- Closes the drive end of a slide module and carries its motor. Indoors, dry.
- Heights are from the machine bed, widths from the middle.
- Motor in front: NEMA 23, pilot 38.1 (at most 38.15) and 1.6 high, centre at height 42, M4 screws on a 47.14 square. Its flange must seat flat. Reaction torque 1 N m.
- Behind: a bearing housing's round nose, 38.13 across, enters 1.8 mm and centres this piece on the screw.
- Base behind: 60 wide, M6 screws at ±18.5, height 5.5. The base alone may touch the machine bed.
- Two steel cheeks, 3 thick, at ±26.5, each with a tab 14 high centred at 48.
- A steel bridge, 3 thick, top at 70.5, with two tabs 13 wide at ±11.
- 200 a year.

One bore has to serve the motor's pilot and the housing's nose. The pilot takes 1.6 mm and the nose 1.8, so 4 mm plate leaves 0.6 between them. At 38.17 the bore has 0.07 mm of play on a nominal pilot and 0.04 on the nose.

The outline is laser-cut from S235, which welds well to the cheeks and bridge. Their slots are 0.2 mm oversize, and the bridge's are open at the top. Welding is from behind, so the motor's face stays clean. Heat may move the plate, so the bore and the four M4 threads are machined afterwards. At 1 N m each motor screw carries only 1 / (4 x 0.0333) = 7.5 N.

The lower edge stops 0.3 mm above the bed. That leaves 1.9 mm of steel under each 6.6 mm screw hole, as thin as beside the cheeks' slots. The top corners are chamfered 3 mm.

The model, in build123d:

```python
"""Motor plate, lying on its motor face: y is the height above the machine bed, and z points to the base."""

from build123d import *

WIDTH = 60
HEIGHT = 70.5
AXIS_Z = 42
PLATE_T, SHEET_T = 4, 3
LEAD_IN = 0.4
CLEAR = {2.5: 2.9, 3: 3.4, 4: 4.5, 5: 5.5, 6: 6.6}
PORT_Y = 18.5
PORT_Z = 5.5
PORT_M = 6
PLATE_CHAMFER = 3
PLATE_LIFT = 0.3  # the module stands on its base alone
MOTOR_PILOT, MOTOR_SQUARE, MOTOR_M = 38.1, 47.14, 4  # NEMA 23
PILOT_PLAY = 0.07  # takes a motor's pilot that is 0.05 over size
PILOT_D = MOTOR_PILOT + PILOT_PLAY
TAB_PLAY = 0.2
CHEEK_TAB, CHEEK_TAB_Z = 14, 48
BRIDGE_TAB = 13
BRIDGE_Z = HEIGHT - SHEET_T
COVER_SCREW_Y = 11
SIDE_T = 2
SIDE_Y = WIDTH / 2 - SIDE_T
SIDES = (-1, 1)
STANDING = (Align.CENTER, Align.MIN)


def corners(a, b):
    return [(i * a / 2, j * b / 2) for i, j in ((-1, -1), (1, -1), (1, 1), (-1, 1))]


PORT_POINTS = [(s * PORT_Y, PORT_Z) for s in SIDES]
MOTOR_POINTS = [(y, AXIS_Z + z) for y, z in corners(MOTOR_SQUARE, MOTOR_SQUARE)]


def rims(part, d):
    """The circular edges of one diameter."""
    return part.edges().filter_by(GeomType.CIRCLE).filter_by(lambda e: abs(2 * e.radius - d) < 0.001)


def plate_outline():
    """The outline: notches for the bridge, slots for the cheeks, holes for the base screws."""
    with BuildSketch() as outline:
        with Locations((0, PLATE_LIFT)):
            Rectangle(WIDTH, HEIGHT - PLATE_LIFT, align=STANDING)
        chamfer(outline.vertices().group_by(Axis.Y)[-1], PLATE_CHAMFER)
        with Locations(*[(s * COVER_SCREW_Y, BRIDGE_Z - TAB_PLAY / 2) for s in SIDES]):
            Rectangle(BRIDGE_TAB + TAB_PLAY, 2 * SHEET_T, align=STANDING, mode=Mode.SUBTRACT)
        with Locations(*[(s * (SIDE_Y - SHEET_T / 2), CHEEK_TAB_Z) for s in SIDES]):
            Rectangle(SHEET_T + TAB_PLAY, CHEEK_TAB + TAB_PLAY, mode=Mode.SUBTRACT)
        with Locations(*PORT_POINTS):
            Circle(CLEAR[PORT_M] / 2, mode=Mode.SUBTRACT)
    return outline.sketch


outline = plate_outline()
with BuildPart() as plate:
    extrude(outline, PLATE_T)
    with Locations((0, AXIS_Z)):
        Hole(PILOT_D / 2)
    chamfer(rims(plate, PILOT_D).sort_by(Axis.Z)[0], LEAD_IN)
    with Locations(*MOTOR_POINTS):
        Hole(MOTOR_M / 2)

result = plate.part
```
